Design one link of a curling gripper finger. It sits between two rubber hinges and lets a pull line through.

Datum: middle of the link on its underside; x along the finger, z up.
- Hinge lines at x = ±3.05 mm, z = 1.55 mm.
- Each hinge is a flat grid, 7.5 mm wide and 1.5 mm thick. Its end bar lies between 1.1 and 2.6 mm inward of the hinge line; nearer the line it must flex freely.
- The neighbours' faces stand 0.5 mm beyond the hinge line at z 0 and 2.25 mm at z 9. Each joint must stop at 33.6° by contact there.
- A 0.7 mm nylon line runs along x at z 4.5 and must slide freely.
- Thrust from bar to bar: up to 27 N.
- Room: 11 mm wide, 10 mm high.
- Dry indoor use. 250 a year.

The stop fixes the profile: faces that mirror the neighbours' give a link 5.1 mm long at the base and 1.6 mm at the top, 9 mm high. I make it 10 mm wide, which leaves 1.15 mm beside each hinge socket.

The sockets are blind, 7.7 x 1.7 mm, with 0.1 mm for glue on each side of the bar. A 0.9 mm wall parts them. The bars bear on it from both sides, so 27 N over their ends, about 7 x 1.5 mm, is only 2.6 MPa, and the wall also sets the pitch. The back under the bars is 0.7 mm thick.

The line gets a passage 1.8 mm square, about half a millimetre clear all round. Its rims and the sockets' have 0.3 mm chamfers, which guide the parts in and keep the rubber free near the mouth.

It's a solid filament print in PLA, back on the bed: the socket floors are then full layers and the roofs short bridges.

CAD program (FreeCAD, mm):

```python
"""Wedge. A finger segment between two notches, pierced for the cable; a wall parts its two sockets."""

import FreeCAD as App
import Part
from FreeCAD import Vector

WIDTH = 10
HEIGHT = 9
PITCH = 6.1
NOTCH_ROOT = 1
NOTCH_TOP = 4.5
STRIPS = 3
STRIP_PITCH = 3
STRIP_WIDTH = 1.5
STRIP_THICKNESS = 1.5  # stock sheet
STRIP_LENGTH = 2.2  # free between the bars
BAR_LENGTH = 1.5
SOCKET_FLOOR = 0.7  # the link's back, under the bar
GLUE_LINE = 0.1  # on each side of a bar
FIT = 0.2  # height margin by which mouths() picks out the end faces
LEAD_IN = 0.3
CABLE_Z = HEIGHT / 2
PASSAGE = 1.8  # half a millimetre round the line, in whole layers
GRID_LENGTH = STRIP_LENGTH + 2 * BAR_LENGTH
GRID_WIDTH = (STRIPS - 1) * STRIP_PITCH + STRIP_WIDTH
GRID_Z = SOCKET_FLOOR + GLUE_LINE
HINGE_Z = GRID_Z + STRIP_THICKNESS / 2


def centred_box(length, width, height, z):
    """A box centred on the z axis at height z."""
    return Part.makeBox(length, width, height, Vector(-length / 2, -width / 2, z - height / 2))


def notch():
    """What one joint takes out of the bar: the V, and a blind socket in each link, on whose end the grid's bar seats."""
    y = -WIDTH / 2
    profile = Part.makePolygon([
        Vector(-NOTCH_ROOT / 2, y, 0),
        Vector(NOTCH_ROOT / 2, y, 0),
        Vector(NOTCH_TOP / 2, y, HEIGHT),
        Vector(-NOTCH_TOP / 2, y, HEIGHT),
        Vector(-NOTCH_ROOT / 2, y, 0),
    ])
    vee = Part.Face(profile).extrude(Vector(0, WIDTH, 0))
    socket = centred_box(GRID_LENGTH, GRID_WIDTH + 2 * GLUE_LINE, STRIP_THICKNESS + 2 * GLUE_LINE, HINGE_Z)
    return vee.fuse(socket)


def mouths(link):
    """The rims of the sockets and cable passages in a link's end faces."""
    ends = [face for face in link.Faces if face.BoundBox.ZLength > HEIGHT - FIT]
    return [edge for face in ends for rim in face.Wires if not rim.isSame(face.OuterWire) for edge in rim.Edges]


wedge = centred_box(PITCH, WIDTH, HEIGHT, HEIGHT / 2)
for x in (-PITCH / 2, PITCH / 2):
    wedge = wedge.cut(notch().translated(Vector(x, 0, 0)))
wedge = wedge.cut(centred_box(PITCH, PASSAGE, PASSAGE, CABLE_Z)).removeSplitter()
wedge = wedge.makeChamfer(LEAD_IN, mouths(wedge))

result = wedge
Part.show(result)
```
